This part joins the gear, the hollow shaft and the camera's slide bar on a camera head's tilt axis. Distances count from the slide bar's back.

- Slide bar: flat against the hub at 0. Four 6-32 screws on a 34 mm circle, at 45° to the bar's length, reach 3.7 mm in.
- Gear: 28 mm bore, 3.175 thick, its near face at 7.94 mm. Four more screws at the same angles reach 3.7 mm back from there.
- Shaft: 25.6 mm seat, with a lip that bears on the hub at 0. The hub must come off it with a hex key.
- A spacer ring, 27.5 mm across, bears at 11.11 mm.
- A fixed pinion stands beside the hub, 29.6 mm from the axis, and the hub turns past it.
- Loads: 4.9 N m from gear to bar, and 3 N m of bending into the shaft.
- 500 a year.

The hub must grip the shaft and still come off, so it is a slit clamp, milled and bored from 6061-T6 flat bar. The bore is 25.62 mm and slides over the seat with 0.02 mm of play. A 1.2 mm slit runs out through an ear, where one 6-32 screw closes it.

The ear ends 22.6 mm from the axis, and the screw's head swings at about 24 mm, so both pass the pinion. The hub's back is cut flat beside the ear so that a key reaches the screw.

The body is a 32 mm disc, 7.94 thick, with a lobe round each outer screw. Gear and bar share four through threads: 3.7 mm from each side just fits in 7.94. Torque therefore goes straight from gear to bar, at 4.9 / (4 × 0.017) = 72 N a screw, and the clamp carries none of it. A 27.94 mm boss centres the gear and meets the spacer.

The model, in build123d:

```python
"""Tilt hub. z = 0 bears on the slide and on the shaft's lip."""

import math
from build123d import *

IN = 25.4
EDGE = 0.3  # broken edges
LEAD_IN = 0.4
SCREW_D = 3.5
CLEAR_D = 3.7
HUB_SEAT_D = 25.6
GEAR_T = IN / 8
HUB_T, HUB_D, HUB_PCD, LOBE_D = 5 / 16 * IN, 32, 34, 7
BOSS_D = 27.94
HUB_SCREW = HUB_PCD / 2 * math.cos(math.radians(45))
HUB_BACK, HUB_BLEND = -HUB_SCREW - LOBE_D / 2, 2.4
CLAMP_X, EAR_X = -19, -22.6
EAR_HALF, SLIT, CLAMP_SPOT_D, CLAMP_PLAY = 7, 1.2, 6, 0.02  # the tilt hub's clamp; its screw takes 1.2 N m
HUB_TOP = HUB_T + GEAR_T
ON_BASE = (Align.CENTER, Align.CENTER, Align.MIN)
HUB_HOLES = [(x * HUB_SCREW, y * HUB_SCREW) for x, y in ((1, 1), (-1, 1), (-1, -1), (1, -1))]


def ear_outline():
    with BuildSketch() as ear:
        Rectangle(-EAR_X, 2 * EAR_HALF, align=(Align.MAX, Align.CENTER))
        fillet(ear.vertices().group_by(Axis.X)[0], LEAD_IN)
    return ear.sketch


def tilt_hub_outline():
    """Its back is flat, so that the key reaches the clamp screw."""
    with BuildSketch() as outline:
        Circle(HUB_D / 2)
        with Locations((-HUB_SCREW, 0)):
            SlotCenterToCenter(2 * HUB_SCREW, LOBE_D, rotation=90)
        with Locations(HUB_HOLES[0], HUB_HOLES[3]):
            Circle(LOBE_D / 2)
        waists = [v for v in outline.vertices() if abs(math.hypot(v.X, v.Y) - HUB_D / 2) < 0.01 and abs(v.Y) > HUB_SCREW / 2]
        fillet(waists, HUB_BLEND)
        add(ear_outline())
        fillet([outline.vertices().sort_by_distance((HUB_BACK, side * EAR_HALF))[0] for side in (-1, 1)], HUB_BLEND)
    return outline.sketch


bore = (HUB_SEAT_D + CLAMP_PLAY) / 2
with BuildPart() as hub:
    extrude(tilt_hub_outline(), HUB_T)
    Cylinder(BOSS_D / 2, HUB_TOP, align=ON_BASE)
    chamfer(hub.edges().group_by(Axis.Z)[-1], EDGE)
    with Locations(Plane.XY.offset(HUB_TOP), Plane.XY.reverse()):
        CounterSinkHole(bore, bore + EDGE, HUB_TOP, counter_sink_angle=90)
    with Locations(*HUB_HOLES):
        Hole(SCREW_D / 2)
    # The clamp screw's seat, clearance and thread, and the slit
    with Locations(Location((CLAMP_X, EAR_HALF + HUB_BLEND, HUB_T / 2), (-90, 0, 0))):
        CounterBoreHole(CLEAR_D / 2, CLAMP_SPOT_D / 2, HUB_BLEND, EAR_HALF + HUB_BLEND)
        Hole(SCREW_D / 2)
    Box(-EAR_X, SLIT, HUB_TOP, align=(Align.MAX, Align.CENTER, Align.MIN), mode=Mode.SUBTRACT)

result = hub.part
```
